- Closes the motor's rear, carries the floating bearing and houses the resolver.
- Datum: joint face on the housing, z = 0, shaft axis; +z points into the motor, y up.
- Housing: bore 156; M8 screws at x, y = ±76.0.
- Bearing 62 across, z = 5 to 21, free to slide; wave spring behind it, 2.8 high. Load 500 N.
- Resolver stator 50.8 across, z = −4 to −30, true to the bearing. Its 55 mm flange seats at z = −18, held by three M3 screws at radius 33 (30°, 150°, 270°).
- Cover at z = −43.5: 117 square, M4 screws at ±50.5.
- Angled signal socket on a flat at y = 62: 14 mm leg at z = −31, M4 screws at x = ±22.5, z = −22.5 and −36.
- Thermistor wires pass at y = 45.
- Lifting eye, 22 wide, under the upper −x screw.
- Hosed down. 1,500 a year.

Bearing and resolver must share one axis, so both seats are turned in one chucking: 62.02 mm for the sliding bearing and 50.83 mm for the resolver. The shoulder between them, at z = 2.2, carries the wave spring.

The plate, the hub and a square chamber with 5 mm walls are one gravity die casting in A356. That leaves a single joint to the housing, sealed by an O-ring on the spigot.

The chamber's corners take the cover screws and are much thicker than the 7 mm plate, which would freeze first and starve them. Four pads, 20 × 24 mm, stand inside the spigot behind those corners, so that metal can be fed through them. Ribs run from the hub along the diagonals into the pads, and two more lie level.

The socket's flat is milled. The M8 screw seats are milled to 5 mm, and their edges form the step that stops the lifting eye from swinging inward.

CAD program (CadQuery, mm):

```python
"""Rear shield, built from the joint face at Z = 0.

A name that ends in _X is a station along the shaft, measured from the motor's front flange face; the joint face lies at -357.
"""

import math
import cadquery as cq

HALF = 95  # half the square
CORNER_CUT = 10
BOLT_CIRCLE = 215  # IEC 60072 flange FF215; the shield screws lie in line with its holes
BOLT_AT = BOLT_CIRCLE / 2 / math.sqrt(2)
DIAGONALS = (45, 135, 225, 315)
CORNERS = [(a * BOLT_AT, b * BOLT_AT) for a, b in ((1, 1), (-1, 1), (-1, -1), (1, -1))]
DRAFT, CAST_RADIUS = 1, 2
LEAD_IN = 0.5
EDGE_BREAK = 0.4  # on the shields' cut edges that lie open to the hand
CLEARANCE = {3: 3.4, 4: 4.5, 5: 5.5, 8: 9}
TAP_DRILL = {3: 2.5, 4: 3.3, 5: 4.2, 8: 6.8, 12: 10.2}
REAR_JOINT_X = -357
REGISTER_D = 156  # takes the shields' spigots, and runs on past the coil heads
SPIGOT_D, SPIGOT_L, SPIGOT_BORE = REGISTER_D - 0.1, 8, 144
SPIGOT_GROOVE_D, SPIGOT_GROOVE_W, SPIGOT_GROOVE_AT = 152.8, 2.65, 2.5
RIB_T = 6
REAR_BEARING, REAR_BEARING_X = (30, 62, 16), -352  # 6206
REAR_SEAT_D = REAR_BEARING[1] + 0.02
WAVE_H = 2.8
WAVE_X = REAR_BEARING_X - WAVE_H
REAR_CORNER_T, REAR_PLATE_T, REAR_PAD_T = 5, 7, 10.5
PAD_HALF, PAD_SLOPE = 37.5, 25
CHAMBER_HALF, CHAMBER_CUT, CHAMBER_L, CHAMBER_WALL = 58.5, 8, 43.5, 5
MOUTH_CUT = 20
CHAMBER_PAD_Y = 62  # the seat of the feedback socket, above the axis
COVER_SCREW_AT = 50.5
COVER_SCREWS = [(a * COVER_SCREW_AT, b * COVER_SCREW_AT) for a in (1, -1) for b in (1, -1)]
REAR_HUB_D, REAR_HUB_L, REAR_RIB_ANGLES, REAR_RIB_H = 76, 25, (0, 180, *DIAGONALS), 7
FEED_PAD_R, FEED_PAD_L, FEED_PAD_W = 65, 20, 24  # inside the spigot: through them four risers feed the chamber's thick corners
TOWER_D, TOWER_L, TOWER_BOSS_D = 63, 18, 13
SENSOR_HOLE_D, SENSOR_HOLE_Y = 6, 45
STEP_RADIUS = 8
EYE_W = 22
EYE_STEP = BOLT_AT - EYE_W / 2 - 0.4  # the step that keeps an eye upright
RESOLVER_D = 50.8
CLAMP_R = 33
CLAMP_ANGLES = (30, 150, 270)
SIGNAL_X = -388
SIGNAL_LEG_D = 14
SIGNAL_SCREW_X = -379.5
PAD_SCREW_Y = 22.5
STRAP_X = -393


def polar(radius, angle):
    return radius * math.cos(math.radians(angle)), radius * math.sin(math.radians(angle))


def octagon(half, cut):
    side = half - cut
    return [(half, side), (side, half), (-side, half), (-half, side), (-half, -side), (-side, -half), (side, -half), (half, -side)]


def revolved(points):
    """A closed outline of (diameter, z), revolved about Z."""
    return cq.Workplane("XZ").polyline([(d / 2, z) for d, z in points]).close().revolve(360, (0, 0, 0), (0, 1, 0))


def drafted(outline, length, draft):
    """A wire on the XY plane, drawn out along Z with draft and sharp corners."""
    end = outline.offset2D(-abs(length) * math.tan(math.radians(draft)), "intersection")[0]
    return cq.Workplane(obj=cq.Solid.makeLoft([outline, end.moved(cq.Location((0, 0, length)))], True))


def spigot_profile(joint, way):
    """The outside of a shield's spigot with its O-ring groove, from the joint face to its end."""
    near, far = SPIGOT_GROOVE_AT, SPIGOT_GROOVE_AT + SPIGOT_GROOVE_W
    steps = [(SPIGOT_D, 0), (SPIGOT_D, near), (SPIGOT_GROOVE_D, near), (SPIGOT_GROOVE_D, far), (SPIGOT_D, far),
             (SPIGOT_D, SPIGOT_L - 1), (SPIGOT_D - 2, SPIGOT_L)]
    return [(d, joint + way * z) for d, z in steps]


def tapped(d, thread, drilled):
    """A blind tapped hole down from the origin: the thread at its major diameter, the core hole and the drill's point."""
    core = TAP_DRILL[d]
    point = core / 2 / math.tan(math.radians(70))
    return revolved([(0, 0), (d, 0), (d, -thread), (core, -thread), (core, -drilled), (0, -drilled - point)]).val()


PAD_SCREWS = [(s * PAD_SCREW_Y, x - REAR_JOINT_X) for x in (SIGNAL_SCREW_X, STRAP_X) for s in (1, -1)]
REAR_BORES = [(REAR_SEAT_D + 2, REAR_HUB_L), (REAR_SEAT_D, REAR_HUB_L - 1), (REAR_SEAT_D, WAVE_X - REAR_JOINT_X),
              (RESOLVER_D + 0.03, WAVE_X - REAR_JOINT_X), (RESOLVER_D + 0.03, LEAD_IN - TOWER_L), (RESOLVER_D + 1, -TOWER_L)]
CLAMP_SCREWS = [polar(CLAMP_R, a) for a in CLAMP_ANGLES]
BLIND_THREAD_L, BLIND_DRILL_L, CLAMP_TAPPING = 10, 12, (8.5, 10)


def chamber_outline():
    """The back of the resolver chamber, with the seat for the feedback socket on top."""
    corners = octagon(CHAMBER_HALF, CHAMBER_CUT)
    top = CHAMBER_PAD_Y + 1.2
    seat = [(PAD_HALF, CHAMBER_HALF), (PAD_HALF, top), (-PAD_HALF, top), (-PAD_HALF, CHAMBER_HALF)]
    return cq.Wire.makePolygon([cq.Vector(x, y, 0) for x, y in corners[:2] + seat + corners[2:]], close=True)


def chamber_mouth():
    """The opening of the resolver chamber, with lands for the cover's and the socket's screws."""
    inside = CHAMBER_HALF - CHAMBER_WALL
    corners = octagon(inside, MOUTH_CUT)
    return (
        cq.Sketch()
        .polygon(corners + corners[:1])
        .push([(PAD_SCREW_Y, inside), (-PAD_SCREW_Y, inside)])
        .trapezoid(16, 13, 70, angle=180, mode="s")
        .reset()
        .vertices()
        .fillet(2.5)
    )


def tower_outline():
    """The resolver's tower, with bosses for the clamp screws."""
    outline = cq.Sketch().circle(TOWER_D / 2).push(CLAMP_SCREWS).circle(TOWER_BOSS_D / 2).reset().clean()
    return outline.faces().val().outerWire()


def rear_shield_body():
    """Plate, pads, chamber, hub, tower, ribs and feed pads as cast."""
    back, floor = (0, 0, -CHAMBER_L), (0, 0, -REAR_PLATE_T)
    axis = (0, 0, 0), (0, 0, 1)
    body = cq.Workplane("XY").polyline(octagon(HALF, CORNER_CUT)).close().extrude(-REAR_PLATE_T, taper=2 * DRAFT)
    chamber = drafted(chamber_outline(), CHAMBER_L - REAR_PLATE_T + 1, -DRAFT).translate(back)
    mouth = cq.Workplane("XY", origin=back).placeSketch(chamber_mouth()).extrude(CHAMBER_L - REAR_PLATE_T, taper=DRAFT)
    tower = drafted(tower_outline(), REAR_PLATE_T - TOWER_L, 2 * DRAFT).translate(floor)
    hub = cq.Workplane(obj=cq.Solid.makeCone(REAR_HUB_D / 2 + 1, REAR_HUB_D / 2, REAR_HUB_L))
    body = body.union(chamber).cut(mouth).union(tower).union(hub)

    # the roots of hub, chamber and tower
    reach = CHAMBER_HALF + 10
    roots = cq.selectors.BoxSelector((-reach, -reach, -REAR_PLATE_T - 0.1), (reach, reach, 0.1))
    body = body.edges(roots).fillet(CAST_RADIUS)

    inner, outer = CHAMBER_HALF - CHAMBER_WALL, HALF - 0.5
    for s in (1, -1):
        pad = (
            cq.Workplane("XY", origin=floor)
            .center((inner + outer) / 2, s * (PAD_HALF + EYE_STEP) / 2)
            .rect(outer - inner, EYE_STEP - PAD_HALF)
            .extrude(REAR_PLATE_T - REAR_PAD_T, taper=PAD_SLOPE)
        )
        for a in (0, 90, 180, 270):
            body = body.union(pad.rotate(*axis, a))

    rib = (
        cq.Workplane("XY")
        .center((SPIGOT_BORE + REAR_HUB_D) / 4, 0)
        .rect((SPIGOT_BORE - REAR_HUB_D) / 2 + 4, RIB_T)
        .extrude(REAR_RIB_H, taper=3 * DRAFT)
    )
    for a in REAR_RIB_ANGLES:
        body = body.union(rib.rotate(*axis, a))

    feed_pad = (
        cq.Workplane("XY", origin=(FEED_PAD_R, 0, 0))
        .placeSketch(cq.Sketch().rect(FEED_PAD_L, FEED_PAD_W).vertices().fillet(2 * CAST_RADIUS))
        .extrude(SPIGOT_L, taper=3 * DRAFT)
    )
    for a in DIAGONALS:
        body = body.union(feed_pad.rotate(*axis, a))
    return body


def open_edge(edge):
    """The plate's rims, and the lower three edges of the socket's seat."""
    c = edge.Center()
    rim = min(abs(c.z), abs(c.z + REAR_CORNER_T)) < 0.01 and max(abs(c.x), abs(c.y)) > HALF - CORNER_CUT
    seat = abs(c.y - CHAMBER_PAD_Y) < 0.01 and c.z < -CHAMBER_L / 2
    return rim or seat


shield = rear_shield_body()
shield = shield.union(revolved([(SPIGOT_BORE - 1, 0), *spigot_profile(0, 1), (SPIGOT_BORE, SPIGOT_L)]))
shield = shield.cut(revolved([(0, REAR_HUB_L), *REAR_BORES, (0, -TOWER_L)]))

# seats for the screws and the rear lifting eye
shield = shield.cut(
    cq.Workplane("XY", origin=(0, 0, -REAR_CORNER_T))
    .rarray(2 * EYE_STEP + HALF, 2 * EYE_STEP + HALF, 2, 2)
    .rect(HALF, HALF)
    .extrude(-REAR_PAD_T)
    .edges("|Z")
    .fillet(STEP_RADIUS)
)

# the socket's seat is milled flat
shield = shield.cut(
    cq.Workplane("XY", origin=(-EYE_STEP, CHAMBER_PAD_Y, -REAR_PAD_T - 1 - CHAMBER_L))
    .box(2 * EYE_STEP, 3, CHAMBER_L, centered=False)
)
shield = shield.edges().filter(open_edge).chamfer(EDGE_BREAK)

shield = shield.cut(cq.Workplane("XY").pushPoints(CORNERS).circle(CLEARANCE[8] / 2).extrude(-REAR_PLATE_T))
shield = shield.cut(cq.Workplane("XY").center(0, SENSOR_HOLE_Y).circle(SENSOR_HOLE_D / 2).extrude(-REAR_PLATE_T))

blind_hole = tapped(4, BLIND_THREAD_L, BLIND_DRILL_L)
for x, y in COVER_SCREWS:
    shield = shield.cut(blind_hole.moved(cq.Location(cq.Plane((x, y, -CHAMBER_L), (1, 0, 0), (0, 0, -1)))))
for x, z in PAD_SCREWS:
    shield = shield.cut(blind_hole.moved(cq.Location(cq.Plane((x, CHAMBER_PAD_Y, z), (1, 0, 0), (0, 1, 0)))))
clamp_hole = tapped(3, *CLAMP_TAPPING)
for x, y in CLAMP_SCREWS:
    shield = shield.cut(clamp_hole.moved(cq.Location(cq.Plane((x, y, -TOWER_L), (1, 0, 0), (0, 0, -1)))))

shield = shield.cut(
    cq.Workplane("XZ", origin=(0, CHAMBER_PAD_Y, SIGNAL_X - REAR_JOINT_X)).circle(SIGNAL_LEG_D / 2).extrude(12)
)

result = shield
```
